The frame of a small indoor robot has two pairs of side rails in slotted aluminium profile, 35 mm square with slot 8. Cross members tie each pair together.

- Five a year, all alike.
- The side rails' inner faces are 290 mm apart. Top and bottom faces must lie flush with theirs.
- At each end a cast angle bracket, 28 mm wide, is held by an M6 screw 19 mm from the side rail, at mid-height.
- On three of them a floor sheet is screwed to the underside at mid-length with M6.
- On two of them stand the wheel drives: M6 screws in the top face, 51 mm either side of the middle, and a tray's pillars 115 mm out. Over a door sill each drive presses down with 200 N, 70 mm from the middle.
- Later equipment must find fixings anywhere along the member.

The member has to be flush with 35 mm rails and take screws on every side, so it is the same 35 x 35 profile in 6063-T6, sawn square to 290 mm. The slots take M6 hammer nuts wherever a bracket, the floor or a drive needs one, so it has no drilled holes and all five are interchangeable.

Strength is ample. The two drives bend it with 200 N x (145 - 70) mm = 15,000 N mm. The section modulus is about 3,000 mm³, which gives 5 MPa. The length is what matters: a short piece would leave the brackets to pull the side rails in, and the frame would lose its width.

The part in build123d (millimetres):

```python
"""Cross rail: x runs along it from one end, so its middle is at x = 145."""

from build123d import *

PROFILE, SLOT, LIP, SLOT_DEPTH, CORE = 35, 8.2, 2.1, 10.5, 6.8
HALF = 180
MID = PROFILE / 2
INNER = HALF - PROFILE


def outline(points, radius=0, plane=Plane.XY):
    with BuildSketch(plane) as sketch:
        Polygon(*points, align=None)
        if radius:
            fillet(sketch.vertices(), radius)
    return sketch.sketch


def profile_section():
    groove = [(MID + 1, SLOT / 2), (MID - LIP, SLOT / 2), (MID - LIP, 10), (MID - 6, 10), (MID - SLOT_DEPTH, 5.5)]
    cavity = outline(groove + [(x, -y) for x, y in groove[::-1]], 0.5)
    with BuildSketch() as section:
        RectangleRounded(PROFILE, PROFILE, 2.5)
        with PolarLocations(0, 4):
            add(cavity, mode=Mode.SUBTRACT)
        with GridLocations(27.6, 27.6, 2, 2):
            Circle(2.1, mode=Mode.SUBTRACT)
        Circle(CORE / 2, mode=Mode.SUBTRACT)
    return section.sketch


with BuildPart() as rail:
    extrude(Plane.YZ * profile_section(), amount=2 * INNER)

result = rail.part
```
